In a robot vacuum for shop floors, a removable box holds the dust bag and the filter. Air enters and leaves through the shelf that it stands on.

From the shelf's top (z) and the robot's centre (x rearward, y right):

- Room: x -175 to -72, y ±146.
- Air in at -102, 58, into a bag with a rubber collar for a pipe 32 mm across the outside. The bag should hold 3 L.
- Air out at -102, -89, a 28 mm port, through a filter 65 × 82 × 22 with a foam rim, which lies on the floor over x -148 to -83, y -109 to -27.
- Port seals work at 3.5 mm high.
- Locating cones at -125, 95 and -123, -8: 20 mm wide at z 3.5, 5.5 at z 16.
- An 8 mm hole in the shelf at -123, 35, as room for what is left of the box's sprue.
- A loose cover with a skirt inside lies on the plane z = 266 + 0.18x.
- A clogged bag brings 16 kPa of suction.
- 2,000 a year.

An open box with a pipe and sockets in its floor is a natural moulding with one direction of draw. I use PP, 3 mm thick, with 0.75 degrees of draft. The box is 97 mm long and widens from 240 mm at the front to 280 at the rear, which leaves about 3.7 L for the bag.

The inlet pipe rises 45 mm from the underside, enough for the bag's collar to slip on. The outlet is a plain hole, since the filter lies flat over it. Ribs 8 mm high hold the filter on three sides.

The broad front and rear walls would cave in under suction, so each has a flute 30 wide and 14 deep up the middle. The widest stretch left is 125 mm: 0.5 × 0.016 × 125² / 3² = 14 MPa, about half of what PP bears. Small feet keep the underside 3.5 mm up, so the seals are squeezed by the right amount.

CAD program (CadQuery, mm):

```python
"""Dust box, drawn where it stands in the robot: z is measured from the ground, and the shelf's top is at z = 264."""

import math
import cadquery as cq

DRAFT, SLIGHT = math.tan(math.radians(0.75)), math.tan(math.radians(0.52))
ROOF = (557, 0.18)
SHELF_Z = 264
TUB_WALL = 3
SEAL_GAP = 3.5
PORT_D = 28
FLUTE = (30, 14)
FLUTE_END, FLUTE_END_R = 13, 2.5  # a flute ends so far below the rim, rounded, right under the cover's skirt, which props it
TUB_Z, TUB_RIM = SHELF_Z + SEAL_GAP, (530, ROOF[1])
DUST_BOX = [(-172, 120), (-75, 140)]
DUST_SPRUE = (-123, 35)
DUST_CONES = [(-125, 95), (-123, -8)]
CONE = (20, 5.5, 16)
SHUTTER_AT = (-71.5, -36)
SHUTTER_R = 61
SHUTTER_SWING = 60
DUST_OUT = (SHUTTER_AT[0] - SHUTTER_R * math.sin(math.radians(SHUTTER_SWING / 2)), SHUTTER_AT[1] - SHUTTER_R * math.cos(math.radians(SHUTTER_SWING / 2)))
DUST_IN = (-102, 58)
FILTER = (-46, 19, -20, 62)


def height(plane, x):
    return plane[0] + plane[1] * x


def outline(points, z, radius=0):
    """A closed level wire, with round corners if a radius is given."""
    wire = cq.Wire.makePolygon([cq.Vector(x, y, z) for x, y in points], close=True)
    return wire.fillet2D(radius, wire.Vertices()) if radius else wire


def oblong(u0, u1, v0, v1):
    return [(u0, v0), (u1, v0), (u1, v1), (u0, v1)]


def whole(half):
    """An outline from its half, mirrored in y."""
    return half + [(x, -y) for x, y in reversed(half)]


def shrunk(points, inset):
    """A convex clockwise outline moved inward."""
    ways = [(cq.Vector(*b) - cq.Vector(*a)).normalized() for a, b in zip(points, points[1:] + points[:1])]
    moved = []
    for (x, y), a, b in zip(points, ways[-1:] + ways[:-1], ways):
        mitre = (a + b) * (inset / (1 + a.dot(b)))
        moved.append((x + mitre.y, y - mitre.x))
    return moved


def peg(at, d, start, end, taper):
    """A round from start up to end, which widens by taper a side and millimetre."""
    length = end - start
    return cq.Workplane(obj=cq.Solid.makeCone(d / 2, d / 2 + taper * length, length, cq.Vector(*at, start)))


def tapered(first, second):
    return cq.Workplane(obj=cq.Solid.makeLoft([first, second], True))


def below(plane):
    points = [(-400, -50), (400, -50), (400, height(plane, 400)), (-400, height(plane, -400))]
    return cq.Workplane("XZ").polyline(points).close().extrude(300, both=True)


def flute(x, way, grow=0):
    """A flute up the middle of a broad wall, which stiffens it against the suction."""
    def section(z):
        half, face = FLUTE[0] / 2 + grow - DRAFT * (z - TUB_Z), x + way * (FLUTE[1] + grow + DRAFT * (TUB_RIM[0] - z))
        return outline(oblong(*sorted((x - way * 20, face)), -half, half), z, 3 + grow)
    body = tapered(section(TUB_Z - 5), section(height(TUB_RIM, x) - FLUTE_END + grow))
    return body.faces(">Z").edges().fillet(FLUTE_END_R + grow)


def plain_tub(plan, inset=0):
    """The shape of the box without its flutes, up past its rim."""
    def section(z):
        by = inset + DRAFT * (TUB_RIM[0] - z)
        return outline(shrunk(whole(plan), by), z, 20 - by)
    return tapered(section(TUB_Z + inset), section(580))


def tub(plan, inset=0):
    return plain_tub(plan, inset).cut(flute(plan[0][0], 1, inset)).cut(flute(plan[1][0], -1, inset))


def rib(x0, x1, y0, y1, root, tip):
    """A thin wall that tapers from its root to its tip."""
    lean = SLIGHT * abs(tip - root)
    return tapered(outline(oblong(x0, x1, y0, y1), root), outline(oblong(x0 + lean, x1 - lean, y0 + lean, y1 - lean), tip))


def standpipe(port, top, grow=0):
    return peg(port, PORT_D + 2 * grow, TUB_Z, top, -SLIGHT)


def cone(at, grow=0):
    """A locating cone on the shelf, or with grow the room or the wall round it."""
    foot, tip, high = CONE
    slope = (foot - tip) / 2 / (high - SEAL_GAP)
    return peg(at, foot + 2 * (grow + slope * SEAL_GAP), SHELF_Z, SHELF_Z + high + 0.8 * grow, -slope)


def tub_with_pipes(plan, pipes, cones, sprue, feet, ribs):
    front = plan[0][0] + 9
    part = tub(plan).intersect(below(TUB_RIM)).cut(tub(plan, TUB_WALL))
    room = tub(plan, TUB_WALL / 2)
    for wall in ribs + [cone(at, TUB_WALL + 0.7) for at in cones]:
        part = part.union(wall.intersect(room))
    for port, top in pipes:
        part = part.union(standpipe(port, top, 2.2))
    for hollow in [standpipe(port, top) for port, top in pipes] + [cone(at, 0.3) for at in cones]:
        part = part.cut(hollow)
    for foot in [(front - 1, front + 1, y, y + 28) for y in (-56, 28)] + feet:
        part = part.union(rib(*foot, TUB_Z + 1, SHELF_Z))
    return part.union(peg(sprue, 6, SHELF_Z, TUB_Z + 1, DRAFT))  # the sprue's stub


DUST_PIPES = [(DUST_IN, TUB_Z + 45)]

feet = [(-85, -83, y, y + 16) for y in (-36, 20)]
x0, x1, y0, y1 = (edge + DUST_OUT[k // 2] for k, edge in enumerate(FILTER))
ribs = [rib(*wall, TUB_Z + 2, TUB_Z + 11) for wall in ((x0 - 2.3, x0 - 0.5, y0 + 20, y1 - 20), (x0 + 20, x1 - 20, y0 - 2.3, y0 - 0.5), (x0 + 20, x1 - 20, y1 + 0.5, y1 + 2.3))]  # round the filter
box = tub_with_pipes(DUST_BOX, DUST_PIPES, DUST_CONES, DUST_SPRUE, feet, ribs)
outlet = cq.Workplane("XY", origin=(*DUST_OUT, TUB_Z)).circle(PORT_D / 2).extrude(4, both=True)

result = box.cut(outlet)
```
